The front grille of a small pod has a stack of horizontal slats, and one of them must stop short to make room for a lamp on each side. The lamps begin 202.1 mm left and right of the middle. Three upright carriers, 5 mm thick, stand at the middle and 199.5 mm either side. Their slots are 8.7 mm high and reach 35.5 mm back from the slats' front line, which is an arc of 690 mm radius in plan. Air for a cooler passes between the slats, and a hand may press on one with 100 N. It's outdoors and visible; 100 a year.

The slat is cut flat from 8 mm ABS sheet, so at 100 a year it needs no tool. In the 8.7 mm slots that thickness leaves 0.7 mm for the sheet's own scatter and the paint, and the slat is bonded to the slot's floor.

Its front follows the 690 mm arc, and the same arc 34 mm behind forms the back, which stays inside the slot's depth. The ends are at 201 mm, 1 mm short of the outer carriers' outer faces, and each still rests on 4 mm of its carrier. Level with those faces, at 202 mm, they would leave only 0.1 mm to the lamps. About 0.1 mm of paint and 0.3 mm of cutting scatter at each end use up more than that, so the slat could foul them. At 201 mm the gap is 1.1 mm, of which paint and scatter leave 0.7 mm.

Pressing with 100 N between two carriers, about 195 mm apart, gives 4.9 N m and 13 MPa in a 34 × 8 mm section. That is comfortable for ABS. The slat is routed, because a laser melts and chars ABS this thick and drives poisonous fumes out of it, and is then painted with the other outside parts.

The part in build123d (millimetres):

```python
"""Short slat."""

import math
from build123d import *

SLAT_T = 8
SLAT_DEPTH = 34
SLAT_R = 690
LAMP_X0 = 202
END_ROOM = 1  # at each end, for paint and cutting scatter beside the lamp


def draw(piece):
    return ThreePointArc(*piece) if len(piece) == 3 else Line(*piece)


def closed(*items):
    """A sketch whose outline runs through points, lines and arcs in turn."""
    pieces = [[item] if isinstance(item, tuple) else item for item in items]
    with BuildSketch() as sketch:
        with BuildLine():
            for piece, following in zip(pieces, pieces[1:] + pieces[:1]):
                if len(piece) > 1:
                    draw(piece)
                if math.dist(piece[-1], following[0]) > 1e-6:
                    Line(piece[-1], following[0])
        make_face()
    return sketch.sketch


def slat_sweep(x):
    return SLAT_R - math.sqrt(SLAT_R ** 2 - x ** 2)


half = LAMP_X0 - END_ROOM

front = [(half, -slat_sweep(half)), (0, 0), (-half, -slat_sweep(half))]
with BuildPart() as part:
    extrude(closed(front, [(x, y - SLAT_DEPTH) for x, y in front[::-1]]), SLAT_T)

result = part.part
```
